Between a robot's tool flange and the gripper's 10 mm top plate we need a distance piece, because a ring-shaped rotary joint must fit round it above that plate: its rotor has a 200.4 mm bore and is 34 mm high, and its stator, of 228.4 mm bore, ends 37 mm above the plate. The flange, whose face is the datum, is 200 mm across, with eleven M12 threads 18 mm deep on a 160 mm circle, 30° apart, a 12 mm dowel hole in the twelfth place, a 100 mm pilot 8 mm deep and screw heads that come up to 8 mm below the face; the top plate has six clearance holes on the 160 mm circle, 60° apart. Tool and load weigh 150 kg, centred 300 mm away, and every kilogram saved here is one more for the goods. Volume: 1,500 a year.

Mass decides the material. In aluminium 6061-T6 the piece weighs about 2.6 kg; in steel it would take some 7.5 kg from the goods. It is turned, drilled in a jig and anodised.

The body is 200 mm across, so the joint slips over it, and 35 mm thick, which gives the rotor its 34 mm and 1 mm to spare. The stator reaches 2 mm past the flange's face, but clears the flange's rim by 14 mm all round. A spigot of 99.96 mm centres it in the pilot. It is 6 mm high and so stays 2 mm above the screw heads in the flange. The 70 mm bore removes metal that carries nothing.

Six 13.5 mm holes let long M12 screws clamp top plate and adapter to the flange together. Held level, the load gives 150 × 9.81 × 0.3 = 441 Nm, or about 1.8 kN on the most loaded screw. A reamed 6 mm hole takes the shank of the pin that fixes the angle.

CAD program (FreeCAD, mm):

```python
"""Adapter."""

import FreeCAD as App
import Part
from FreeCAD import Vector
from math import cos, radians, sin, tan

X, Y, Z = Vector(1, 0, 0), Vector(0, 1, 0), Vector(0, 0, 1)
PLAY = 0.04  # off spigots and shafts that slide in
LEAD = 1  # lead-in chamfer
CLEAR = {12: 13.5}


def polar(r, angle):
    return r * cos(radians(angle)), r * sin(radians(angle))


def evenly(count, first=0):
    return tuple(first + 360 * k / count for k in range(count))


def turned(profile):
    """A body of revolution from corners (radius, height)."""
    points = [Vector(r, 0, z) for r, z in profile]
    face = Part.Face(Part.makePolygon(points + points[:1]))
    return face.revolve(Vector(0, 0, 0), Z, 360)


FLANGE_D = 200
FLANGE_CIRCLE = 160
FLANGE_PILOT = 100
ADAPTER_T = 35
PILOT_H = 6
BORE_D = 70

flange_r = FLANGE_D / 2
pilot_r = (FLANGE_PILOT - PLAY) / 2
bore_r = BORE_D / 2
ADAPTER = [
    (flange_r - LEAD, -ADAPTER_T),
    (flange_r, -ADAPTER_T + LEAD),
    (flange_r, -LEAD),
    (flange_r - LEAD, 0),
    (pilot_r, 0),
    (pilot_r, PILOT_H - LEAD),
    (pilot_r - LEAD, PILOT_H),
    (bore_r + LEAD, PILOT_H),
    (bore_r, PILOT_H - LEAD),
    (bore_r, -ADAPTER_T + LEAD),
    (bore_r + LEAD, -ADAPTER_T),
]

# tool screws
holes = []
for angle in evenly(6):
    x, y = polar(FLANGE_CIRCLE / 2, angle)
    holes.append(Part.makeCylinder(CLEAR[12] / 2, ADAPTER_T + 1, Vector(x, y, 0), -Z))

# tool dowel, reamed, with the point left by a drill 0.2 smaller
dowel_d, dowel_depth = 6, 9
point = (dowel_d - 0.2) / 2 * tan(radians(31))
dowel_at = Vector(0, -FLANGE_CIRCLE / 2, -dowel_depth)
dowel = Part.makeCylinder(dowel_d / 2, dowel_depth, dowel_at)
dowel = dowel.fuse(Part.makeCone(0, dowel_d / 2, point, dowel_at - Z * point))
holes.append(dowel)

result = turned(ADAPTER).cut(holes)
Part.show(result)
```
